A mitre gauge slides in the slot of a sanding table. Design the bar that guides it. Positions run along the bar from the gauge's pivot, positive towards the work.

- The slot is 12.2 mm wide, 4.5 mm deep and 174 mm long, open at both ends. The bar must lie no higher than the table's top.
- The gauge's head turns on a 5 mm peg that reaches 3 mm into the bar at 0.
- An M4 clamp screw enters at -17 and an M4 pointer screw at -45. Both reach 4 mm below the table's top.
- The head should not swing noticeably through play in the slot.
- Hand loads only, with abrasive dust in the slot.
- 20,000 a year, at low cost.

Bright flat steel is sold at 12 x 4 mm, which is already the section wanted: 0.1 mm of play at each side and 0.5 mm below. So the bar is sawn to length from S235 stock, and its sides need no machining. That serves the low cost.

It is 125 mm long, from -55 to +70. Fully in the slot it can skew by only 0.2 / 125 rad, about 0.1 degree. The longer end points towards the work, and the shorter one reaches 10 mm past the pointer's screw.

A 5.2 mm hole takes the pivot peg. The two M4 threads go right through, so each screw gets the full 4 mm of thickness and ends level with the underside, clear of the slot's floor. The bar is tumbled to break the edges and zinc plated. At 5 µm the plating takes almost nothing from the fit.

The model, in FreeCAD:

```python
"""Mitre bar."""

import FreeCAD as App
import Part
from FreeCAD import Vector

BAR_W = 12
BAR_T = 4
BAR_Y = (-55, 70)
MITRE_SLOT_R = 17
INDEX_Y = -45

bar = Part.makeBox(
    BAR_W, BAR_Y[1] - BAR_Y[0], BAR_T, Vector(-BAR_W / 2, BAR_Y[0], -BAR_T)
)

holes = [
    Part.makeCylinder(d / 2, BAR_T + 2, Vector(0, y, -BAR_T - 1))
    for y, d in [(0, 5.2), (-MITRE_SLOT_R, 4), (INDEX_Y, 4)]
]

result = bar.cut(holes)
Part.show(result)
```
